Two wooden parts of a fireplace bellows must be joined so that one swings up 27° from the other without letting air escape at 2 kPa. From the hinge line at x = 0, the fixed block's top runs forward from x = -1 and the moving board's top runs back from x = 1. Both lie in one plane from x = -18, where the block's top bends by 3°, as far as x = 11, where the board's top bends away by 5.5°. The wood's half-width is 31.9 mm at x = 0 and changes by 0.67 mm for each millimetre of x. A metal nozzle occupies the top ahead of x = -23, and the hem of a covering lies behind x = 12. Pulling the handle's end with 100 N, 273 mm from the hinge, against a side wall that holds at 140 mm, puts 100 x (273 - 140) / 140 = 95 N on this joint. The yearly quantity is 30,000.

A flexible strip can be hinge and seal at once, so I use 0.8 mm faux leather, die-cut flat. It is glued to both tops and stapled against peeling.

It runs from x = -18 to x = 11. This keeps it clear of the nozzle and the hem, and wholly on the flat plane. Its slanted sides follow the wood, from 39 mm wide in front to 79 mm at the rear, so it closes the gap over its full width with no loose edge.

At the hinge line the section is 64 x 0.8 = 51 mm². If all 95 N pulls along the leather, the stress is 1.9 MPa. The glued area on the moving board is the smaller one, about 10 x 72 = 720 mm², and sees 0.13 MPa in shear. Peel is less certain and needs a test.

The part in CadQuery (millimetres):

```python
"""Hinge strip."""

from math import cos, radians, tan
import cadquery as cq

BELLY_X, BELLY_W, BELLY_R = 86, 155, 60
FLANK = 34
KNEE_X = -18
TAPER_END = 10
HIDE = 0.8


def slope(angle):
    return tan(radians(angle))


def flank_y(x):
    return BELLY_W / 2 - BELLY_R + BELLY_R / cos(radians(FLANK)) + (x - BELLY_X) * slope(FLANK)


STRIP = [(x, flank_y(x)) for x in (KNEE_X, TAPER_END + 1)]  # corners of the hinge strip


def both_sides(corners):
    """The corners of an outline that is symmetric about x, from the corners of one side."""
    return [(x, -y) for x, y in corners] + corners[::-1]


result = cq.Workplane("XY").polyline(both_sides(STRIP)).close().extrude(HIDE)
```
